A toothed belt pulley hangs on the downward output shaft of a worm reducer. Something must keep it from sliding off.

- Shaft: 18 mm, with an M6 thread 16 mm deep in its end. The end lies 0.5 mm inside the pulley's lower face.
- Pulley: 0.75 kg, pushed up against a shaft shoulder. Its keyway reaches 11.8 mm from the axis.
- A frame tube passes 7.5 mm below the pulley's face. This part and its screw head must clear it, also while the drive moves sideways to tension the belt.
- Load: the pulley's weight and small side forces from the belt. The key takes the torque.
- 150 a year, in a dry, closed housing.

A flat disc under an M6 screw is enough, laser-cut from 3 mm S235, tumbled and zinc plated.

The height decides the rest. Of the 7.5 mm above the tube, the disc takes 3 mm and a button head 3.3 mm, which leaves 1.2 mm. A socket cap head, 6 mm high, would hit the tube.

The disc is 28 mm across, so it reaches 1.8 mm past the keyway's corners and bears on solid pulley all round. Because the shaft ends 0.5 mm inside the pulley, the disc clamps the pulley against its shoulder and not the shaft's own end. The hole is 6.6 mm, normal clearance for M6.

CAD program (FreeCAD, mm):

```python
"""Pulley washer."""

import FreeCAD as App
import Part
from FreeCAD import Vector

CLEAR = {3: 3.4, 4: 4.5, 5: 5.5, 6: 6.6, 8: 9, 10: 11}

PULLEY_WASHER = (28, 3)

t = PULLEY_WASHER[1]

disc = Part.makeCylinder(PULLEY_WASHER[0] / 2, t)
hole = Part.makeCylinder(CLEAR[6] / 2, t + 2, Vector(0, 0, -1))

result = disc.cut(hole)
Part.show(result)
```
